Each passive pivot of the arm turns on two taper roller bearings in a bored eye. We need the cover for the eye's open end. It holds the bearings' outer rings in place, and keeps grease in and carton dust out.

Datum is the eye's machined face, with depths into the eye. The bore is 80 mm. The nearer outer ring starts at a depth of 12 mm, and its cage needs a free space 74 mm across. The pin's end stands 4 mm out of the face, inside a nut 58 mm across. The eye has four M5 threads on a 95 mm circle.

The outer rings and the spacer between them must be clamped firmly despite tolerances. The bearings' thrust is taken by the spacer, so the cover sees only the clamping force and slight side loads. There are six such eyes in a robot, which makes 1,800 covers a year.

Clamping comes first. A spigot reaches 12 mm into the bore and presses on the outer ring, while the flange stays 0.6 mm off the eye. The screws' force therefore always goes into the bearings.

The spigot is 79.88 mm outside and 74 inside, which leaves the cage its room. Because the flange does not touch, it cannot seal. A groove in the spigot takes an O-ring of 2 mm cord, which the 80 mm bore squeezes by a fifth.

Inside, the recess goes on to 8.5 mm above the eye's face, 4.5 mm clear of the pin's end, under a roof of 4.5 mm.

The flange is 110 mm across. The M5 heads are sunk 5.5 mm, with 6.9 mm of metal beneath them. Every working surface is round, so the cap is turned from a slice of C45 bar, then drilled and counterbored.

CAD program (build123d, mm):

```python
"""Link cap."""

import math
from collections import namedtuple
from build123d import *

DOWN = (0, 0, -1)
REAM_STOCK = 0.3
SPIGOT_PLAY = 0.12
EDGE_BREAK, CHAMFER_OFF = 0.5, 0.8  # on cut edges that a hand meets
CLEAR = {3: 3.4, 4: 4.5, 5: 5.5, 6: 6.6, 8: 9, 10: 11, 12: 13.5, 16: 17.5, 20: 22}
Drilled = namedtuple("Drilled", "at along d depth tap thread pitch reamed", defaults=(0, 0, 0, False))
Bored = namedtuple("Bored", "at along d depth cored fit lead", defaults=(0, False, 0))
Faced = namedtuple("Faced", "low high along")
Slot = namedtuple("Slot", "at along wide depth")
Rim = namedtuple("Rim", "path level along opening", defaults=(False,))


def polar(r, angle, centre=(0, 0)):
    return centre[0] + r * math.cos(math.radians(angle)), centre[1] + r * math.sin(math.radians(angle))


def circle_of(pcd, count, start=0, centre=(0, 0)):
    return [polar(pcd / 2, start + 360 * k / count, centre) for k in range(count)]


def level(points, z):
    return [(x, y, z) for x, y in points]


def arcs(path, inset=0.0):
    """An outline runs anticlockwise round circles (x, y, r), hollow where r is negative, on their common tangents.
    A bare radius between two circles is a blend that touches both. Gives start, middle, end and radius of each arc."""
    circles = []
    for k, item in enumerate(path):
        if not isinstance(item, tuple):
            a, b = path[k - 1], path[(k + 1) % len(path)]
            da, db, span = abs(a[2] - item), abs(b[2] - item), math.dist(a[:2], b[:2])
            turn = math.copysign(math.acos((da * da + span * span - db * db) / (2 * da * span)), item)
            item = (*polar(da, math.degrees(math.atan2(b[1] - a[1], b[0] - a[0]) + turn), a), item)
        circles.append(item)
    headings = []
    for a, b in zip(circles, circles[1:] + circles[:1]):
        sine = (a[2] - b[2]) / math.dist(a[:2], b[:2])
        headings.append(math.atan2(b[1] - a[1], b[0] - a[0]) + math.asin(sine if abs(sine) < 1 - 1e-9 else round(sine)))
    found = []
    for (x, y, r), first, last in zip(circles, headings[-1:] + headings, headings):
        sweep = (last - first) % math.tau if r >= 0 else -((first - last) % math.tau)
        found.append((*[(x + (r - inset) * math.sin(t), y - (r - inset) * math.cos(t)) for t in (first, first + sweep / 2, first + sweep)], r - inset))
    return found


def outline(path, z=0.0, inset=0.0):
    if len(path) == 1:
        return Wire([Edge.make_circle(path[0][2] - inset, Plane((*path[0][:2], z)))])
    parts, edges = arcs(path, inset), []
    for (start, middle, end, r), after in zip(parts, parts[1:] + parts[:1]):
        if r:
            edges.append(Edge.make_three_point_arc(*level((start, middle, end), z)))
        if math.dist(end, after[0]) > 1e-4:
            edges.append(Edge.make_line((*end, z), (*after[0], z)))
    return Wire(edges)


def prism(path, z0, z1):
    return Solid.extrude(Face(outline(path, z0)), (0, 0, z1 - z0))


def block(low, high):
    return Solid.make_box(*(abs(b - a) for a, b in zip(low, high)), Plane(tuple(map(min, low, high))))


def spun(profile):
    """A body of revolution about z, from points (r, z)."""
    return Solid.revolve(Face(Wire.make_polygon([(r, 0, z) for r, z in profile])), 360, Axis.Z)


def rim_plane(rim):
    return Plane.ZX if rim.along[1] else Plane.XY


def rim_cutter(rim):
    way, side = sum(rim.along), -1 if rim.opening else 1
    z0, z1, inside, outside = rim.level - way * EDGE_BREAK, rim.level + way * (EDGE_BREAK + CHAMFER_OFF), 2 * side * EDGE_BREAK, -side * CHAMFER_OFF
    if len(rim.path) == 1:
        x, y, r = rim.path[0]
        return Pos(x, y) * spun([(r - inside, z0), (r - outside, z0), (r - outside, z1)])
    slope, wall = (Solid.make_loft([outline(rim.path, z0, a), outline(rim.path, z1, b)], ruled=True) for a, b in ((inside, outside), (2 * outside, 2 * outside)))
    return slope - wall if rim.opening else wall - slope


def cutters(feature):
    """The solids that a machined feature takes away."""
    if isinstance(feature, Rim):
        return [rim_plane(feature) * rim_cutter(feature)]
    if isinstance(feature, Faced):
        return [block(feature.low, feature.high)]
    if isinstance(feature, Slot):
        start, end = map(Vector, feature.at)
        return [Plane(start, x_dir=end - start, z_dir=feature.along) * prism([(x, 0, feature.wide / 2) for x in (0, (end - start).length)], 0, feature.depth)]
    r = feature.d / 2
    if isinstance(feature, Bored):
        mouth = [(r + feature.lead, 0), (r, feature.lead)] if feature.lead else [(r, 0)]
        profile = [(0, 0), *mouth, (r, feature.depth), (0, feature.depth)]
    else:
        major = [(feature.tap / 2, -1), (feature.tap / 2, feature.thread), (r, feature.thread)] if feature.tap else [(r, -1)]
        if feature.reamed:
            r -= REAM_STOCK / 2
            major += [(feature.d / 2, feature.depth - 0.5), (r, feature.depth - 0.5)]
        profile = [(0, -1), *major, (r, feature.depth), (0, feature.depth + 0.6 * r)]
    tool = spun(profile)
    return [tool.moved(Plane(at, z_dir=feature.along).location) for at in feature.at]


def machine(features):
    """Cuts the features from the part that is being built."""
    for feature in features:
        add(cutters(feature), mode=Mode.SUBTRACT)


Pivot = namedtuple("Pivot", "name bore outside width cone cup apex angle seal shoulder sleeve nut washer tab pitch cap_d cap_pcd backing cage")
LINK_PIVOT = Pivot("30208", 40, 80, 19.75, 18, 16, -131, 13.86, (50, 72, 8), 14, 8, (58, 9), 1.25, 6, 1.5, 110, 95, 70, (74, 4))
CAP_SPIGOT, CAP_T, CAP_RECESS = 12, 13, 8.5
CAP_GAP = 0.6  # under a cap's flange, so that its spigot clamps the cups
SMALL_CBORE = (10, 5.5)  # for the M5 screws of caps and pin heads


def sunk_screws(points, z, along, through):
    return [Bored(level(points, z), along, *SMALL_CBORE), Drilled(level(points, z), along, CLEAR[5], through + 1)]


def cap_profile(p):
    """z = 0 lies on the eye."""
    spigot, rim, inside = (p.outside - SPIGOT_PLAY) / 2, p.cap_d / 2, p.cage[0] / 2
    groove = p.outside / 2 - 1.6
    return [(0, CAP_RECESS), (inside, CAP_RECESS), (inside, -CAP_SPIGOT), (spigot - 0.5, -CAP_SPIGOT), (spigot, 0.5 - CAP_SPIGOT),
            (spigot, -7.4), (groove, -7.4), (groove, -4.6), (spigot, -4.6), (spigot, CAP_GAP), (rim - EDGE_BREAK, CAP_GAP), (rim, CAP_GAP + EDGE_BREAK),
            (rim, CAP_T - 1.5), (rim - 1.5, CAP_T), (0, CAP_T)]


def cap_cuts(p):
    return sunk_screws(circle_of(p.cap_pcd, 4, 45), CAP_T, DOWN, CAP_T)


profile = cap_profile(LINK_PIVOT)
features = cap_cuts(LINK_PIVOT)

with BuildPart() as piece:
    with BuildSketch(Plane.XZ):
        Polygon(*profile, align=None)
    revolve(axis=Axis.Z)
    machine(features)

result = piece.part
```
